A driverless pallet truck carries a soft rubber contact strip along its nose. This part keeps low ramps and door sills from tearing the strip. Heights are from the floor; distances run back from the front guard's face.

- It sits under a flat steel sill plate whose underside is 40 mm up. The plate reaches from 5 mm ahead of the guard's face to 70 mm behind it.
- The strip's underside is 38.5 mm up and its front 15 mm ahead of the guard's face.
- A straight ramp of up to 20 degrees must touch this part before the strip.
- In plan it must stay within the guard, which is 488 mm wide with corners of 45 mm radius.
- Keep at least 25 mm above the floor.
- If the laden nose comes to rest on a ledge, up to 7 kN pushes upward.
- Indoor use; 300 a year.

The ramp angle sets the thickness. Over the 15 mm from the strip's front to the guard's face, a 20 degree ramp rises 5.5 mm, so the underside must be no higher than 33. An 8 mm plate under the sill puts it at 32. The ramp could then be 23 degrees before the strip touched first.

The plate is 488 wide and 60 deep, with 45 mm front corners that repeat the guard's. It stops 10 mm short of the sill's rear edge and 5 mm behind its front edge, which leaves a ledge for fillet welds.

The sill backs it, so the 7 kN mainly squeezes it. Mild steel S235 is enough, laser-cut from flat sheet with no folds or holes. It is welded on and powder coated with the frame.

The model, in CadQuery:

```python
"""Skid. Its underside is at z = 0, which is 32 mm above the floor; y runs back from the guard's face."""

import cadquery as cq

NOSE_HALF, NOSE_R = 245, 45
SKID_T = 8
WALL_Y = 60

# meets a sill or ramp before the contact edge does
skid = (
    cq.Workplane("XY")
    .box(2 * (NOSE_HALF - 1), WALL_Y, SKID_T, centered=(True, False, False))
    .edges("|Z and <Y")
    .fillet(NOSE_R)
)

result = skid
```
